Where leads pass from a drone's fork into a boom, they go through a milled window, 13 mm wide and 41 mm high, in a 3 mm aluminium wall. Its edges would chafe them as the aircraft vibrates. Behind the wall the fitting is hollow, 29 x 44 mm, eight-sided (a rectangle with 8.2 mm cut off each corner, along both sides) with corners well rounded at 8.5 mm, and centred on the window. The bundle is up to 7 mm wide and reaches from 8 mm below the centre to 12 mm above it. Plugs of 20 x 7 mm must pass during assembly, with the guide already in place. Each brings two leads of 3.2 mm and one of 2 mm. They come one after another, two in most passages and four in those to the inner booms, so the last plug there must pass beside nine leads. Each aircraft has nine such passages, which makes 450 guides a year.

The guide only has to keep the leads off the window's edge, so it can be a soft plug with a slot narrower than the window. I make the slot 8.5 x 26 mm. The first 20 x 7 mm plug goes through freely. The fourth has six 3.2 mm leads in a row beside it, and the thin ones at its ends: that takes 7 + 3.2 = 10.2 mm of width, so the foam must give 1.7 mm, and the 13 mm window still clears. The bundle fits, and foam stands 2.25 mm inside the metal at each side and 7.5 mm at top and bottom.

It needs no glue: the outline follows the hollow but is 0.5 mm larger all round, so it stays where it is pressed, against the back of the wall. The thickness is 6 mm, cut by laser from sheet. The slot is symmetrical, so the guide can't be put in the wrong way round.

The model, in build123d:

```python
"""Lead guide. Foam behind a fitting's window: it keeps the leads off the metal, and its slot passes their plugs."""

import math
from build123d import *

BOOM_W, BOOM_H, BOOM_FLAT, BOOM_R = 35, 50, 10, 3
BOOM_WALL = 1.5
BOND = 0.1  # glue line and sliding room in the booms
FITTING_WALL = 1.4
FITTING_R = 8.5
GUIDE_SLOT = (26, 8.5)
GUIDE_GRIP = 0.5
FOAM_T = 6


def octagon(width, height, flat, radius=0):
    with BuildSketch() as section:
        Rectangle(width, height)
        chamfer(section.vertices(), flat)
        if radius:
            fillet(section.vertices(), radius)
    return section.sketch


def boom_section(inset=0, radius=None):
    return octagon(BOOM_W - 2 * inset, BOOM_H - 2 * inset, BOOM_FLAT - inset * (2 - math.sqrt(2)), radius or BOOM_R - inset)


def fitting_room(grip=0):
    return boom_section(BOOM_WALL + BOND + FITTING_WALL - grip, FITTING_R + grip)


with BuildPart() as guide:
    with BuildSketch():
        add(fitting_room(GUIDE_GRIP))
        SlotOverall(*GUIDE_SLOT, rotation=90, mode=Mode.SUBTRACT)
    extrude(amount=FOAM_T)

result = guide.part
```
